This piece joins the rear end of a leaf spring to the link that bends it, in a prosthetic foot.

Datum: the link pin's axis, x toward the heel, z up. The pin is 8 mm in diameter and 36 mm long, goes in from the far side and sits behind a DIN 472 ring. Its far 4.5 mm are a press seat of 8.03 mm, and the rest is 7.96 mm. The link's eye is 21 mm wide over its bushes and 7.5 mm in radius, and swings about 7 degrees. The spring is 40 mm wide. With its liners it fills z = -13.5 to -3.5, and it ends at x = -8, where its upper edge has a 1 mm chamfer; the liners stop at x = -9.5. Its tail is ground to 9 +-0.03 mm. It has holes for two M5 screws at x = -15.5, 12 mm each side, and for a 3 mm dowel at x = -16.5. A plate below clamps it all, with two M4 screws at x = -2.5, 14.5 mm each side. Its lip stands up behind the block from x = 6.6 to 8.5, as high as z = -4.3.

The link pulls up with 4.3 kN and pushes down with 0.7 kN at every step. Side walls stand 46 mm apart; 26 mm is free ahead of the pin and 12 mm behind. 300 a year.

The pull is 15.5 mm behind the M5 screws, so the block is a short, stiff bracket: a jaw over the spring that runs back into two ears for the pin. It is milled from 7075-T6, 40 mm wide like the spring.

The jaw is 13 mm thick round the screws and 3.5 mm at its front. A slot of 21.2 mm takes the link and leaves ears of 9.4 mm. At their root the load is 4.3 kN x 11.5 mm = 49 N m on 18.8 x 12.6 mm, about 100 MPa.

The spring butts against a shoulder, and the dowel squares it. The shoulder's root has a 1.5 mm radius, since a sharp corner would crack under reversing load. Behind the spring, a heel comes down level with the liner's underside, so the clamp plate seats on both. For that the heel's depth below the jaw, 10 mm, is held to +-0.03 mm, like the spring's thickness.

The pin's bore is blind, which stops the pin on the near side; the ring's groove closes the far side. Only 3 mm of metal lies above the bore, a place to watch in the life test.

The model, in FreeCAD:

```python
"""Tail block."""

import math
import FreeCAD as App
import Part
from FreeCAD import Vector

PIN_C = (45.5, -41.5)  # the link pin, from the foot's ankle axis, as are all x and z in these constants; the part itself is built about the pin
EDGE = 0.5
FORK_PLAY = 0.2
CORNER_R = 5.5
SMALL_CORNER_R = 3.5
PITCH = {4: 0.7, 5: 0.8, 6: 1, 8: 1.25, 10: 1.5}
SHORT_THREAD = (7.2, 8.3)
BUSH_WALL = 1
KEY_PRESS = 0.02
PIN_D = 8
LOWER_PIN_L = 36
GROOVE_D, GROOVE_W, GROOVE_DEPTH = 8.4, 0.9, 2  # its groove to DIN 472
LOWER_BORE_DEPTH, REAMER_RUNOUT, REAMER_STOCK = GROOVE_DEPTH + LOWER_PIN_L + 0.2, 0.6, 0.2
DOWEL_D = 3
DOWEL_L = 8
EYE_W = 19
TAIL_FORK_W = EYE_W + 2 * BUSH_WALL + FORK_PLAY
LEAF_T, LEAF_Z, LEAF_END = 9, -54.5, 37.5
LEAF_W = 40
LINER_T = 0.5  # with its film of glue
LEAF_DOWEL_OUT = 3
TAIL_DOWEL_X = 29
SEAT_Z, JAW_Z = LEAF_Z - LINER_T, LEAF_Z + LEAF_T + LINER_T
TAIL_W, TAIL_FRONT, TAIL_BACK, TAIL_EAR_R = LEAF_W, 21, 52, 7
JAW_T, JAW_BOSS_X = 3.5, 24
JAW_BOSS_T, JAW_CREST = 13, (27, 33)  # the jaw is thickest round its screws
JAW_CREST_RUNOUT = 39  # the crest runs into the ears without a notch
JAW_ROOT_R = 1.5
TAIL_LIP_T = 2
TAIL_SCREW = 5
TAIL_SCREW_X = 30
TAIL_SCREW_Y = 12
HEEL_SCREW = 4
HEEL_SCREW_X = 43
HEEL_SCREW_Y = 14.5
TAIL_SLOT_X, TAIL_SLOT_Z = 34, -50
BIG = 200  # beyond any piece
UP = Vector(0, 0, 1)


def seen_from(origin, corners):
    return [(x - origin[0], z - origin[1], *rest) for x, z, *rest in corners]


def outline(corners):
    """A closed outline through (x, y) or (x, y, corner radius)."""
    points = [Vector(corner[0], corner[1], 0) for corner in corners]
    ends = []
    for k, (corner, point) in enumerate(zip(corners, points)):
        radius = corner[2] if len(corner) > 2 else 0
        if not radius:
            ends.append((point, None, point))
            continue
        back = (points[k - 1] - point).normalize()
        on = (points[(k + 1) % len(points)] - point).normalize()
        half = back.getAngle(on) / 2
        middle = point + (back + on).normalize() * (radius / math.sin(half) - radius)
        reach = radius / math.tan(half)
        ends.append((point + back * reach, middle, point + on * reach))
    edges = []
    for (start, middle, end), (following, _, _) in zip(ends, ends[1:] + ends[:1]):
        if middle is not None:
            edges.append(Part.Arc(start, middle, end).toShape())
        if (following - end).Length > 1e-6:
            edges.append(Part.LineSegment(end, following).toShape())
    return Part.Face(Part.Wire(edges))


def side_block(corners, width):
    """A block through (x, z) or (x, z, corner radius), centred on y = 0."""
    face = outline(corners)
    face.Placement = App.Placement(Vector(0, -width / 2, 0), App.Rotation(Vector(1, 0, 0), 90))
    return face.extrude(Vector(0, width, 0))


def plan(start, end, width, z, radius):
    """A pocket's outline from x to x, centred on the foot."""
    face = outline([(start, -width / 2, radius), (end, -width / 2, radius), (end, width / 2, radius), (start, width / 2, radius)])
    return face.translated(Vector(0, 0, z))


def tapped(size, length, drilled, mouth):
    """A blind, flat-bottomed tapped hole from its mouth upward."""
    core = size - PITCH[size]
    return [Part.makeCylinder(size / 2, length, mouth, UP),
            Part.makeCylinder(core / 2, drilled, mouth, UP)]


def dowel_hole(depth, mouth):
    """Reamed for a press fit from its mouth upward, over a flat-bottomed pilot hole."""
    r, core, floor = (DOWEL_D - KEY_PRESS) / 2, (DOWEL_D - REAMER_STOCK) / 2, depth + REAMER_RUNOUT
    start = mouth - UP
    return [Part.makeCylinder(r, depth + 1, start, UP),
            Part.makeCylinder(core, floor + 1, start, UP)]


def pair(x, y, z):
    return [Vector(x, side * y, z) for side in (-1, 1)]


def tail_outline():
    """The tail block from the side, about pin C, before the room for the leaf is cut."""
    boss, overhang = JAW_Z + JAW_BOSS_T, TAIL_BACK + TAIL_LIP_T
    top = PIN_C[1] + TAIL_EAR_R
    return seen_from(PIN_C, [(TAIL_FRONT, SEAT_Z), (overhang, SEAT_Z), (overhang, JAW_Z), (TAIL_BACK - 1, top, 5), (JAW_CREST_RUNOUT, top, CORNER_R),
                             (JAW_CREST[1], boss, 2), (JAW_CREST[0], boss), (TAIL_FRONT, JAW_Z + JAW_T)])


def make_tail_block():
    """Its origin is on pin C, whose bore is blind on the near side. A shoulder and a dowel square it to the leaf."""
    x0, z0 = PIN_C
    block = side_block(tail_outline(), TAIL_W)
    room = [(-BIG, JAW_Z), (LEAF_END, JAW_Z, JAW_ROOT_R), (LEAF_END, -BIG), (-BIG, -BIG)]
    cuts = [
        side_block(seen_from(PIN_C, room), 2 * TAIL_W),
        Part.makeBox(BIG, BIG, BIG, Vector(TAIL_BACK - x0, -BIG / 2, JAW_Z - z0 - BIG)),
        Part.makeBox(BIG, BIG, BIG, Vector(JAW_BOSS_X - x0 - BIG, -BIG / 2, JAW_Z + JAW_T - z0)),
        plan(TAIL_SLOT_X - x0, BIG, TAIL_FORK_W, TAIL_SLOT_Z - z0, SMALL_CORNER_R).extrude(Vector(0, 0, BIG)),
    ]

    r, core = PIN_D / 2, (PIN_D - REAMER_STOCK) / 2
    far, inward = Vector(0, TAIL_W / 2, 0), Vector(0, -1, 0)
    cuts += [
        Part.makeCone(r + EDGE, r, EDGE, far, inward),
        Part.makeCylinder(r, LOWER_BORE_DEPTH, far, inward),
        Part.makeCylinder(core, LOWER_BORE_DEPTH + REAMER_RUNOUT, far, inward),
        Part.makeCylinder(GROOVE_D / 2, GROOVE_W, Vector(0, TAIL_W / 2 - GROOVE_DEPTH, 0), Vector(0, 1, 0)),
    ]

    for place in pair(TAIL_SCREW_X - x0, TAIL_SCREW_Y, -BIG / 2):
        cuts.append(Part.makeCylinder(TAIL_SCREW / 2, BIG, place, UP))
    for place in pair(HEEL_SCREW_X - x0, HEEL_SCREW_Y, SEAT_Z - z0):
        cuts += tapped(HEEL_SCREW, *SHORT_THREAD, place)
    cuts += dowel_hole(DOWEL_L - LEAF_DOWEL_OUT, Vector(TAIL_DOWEL_X - x0, 0, JAW_Z - z0))

    for tool in cuts:
        block = block.cut(tool)
    return block.removeSplitter()


result = make_tail_block()
Part.show(result)
```
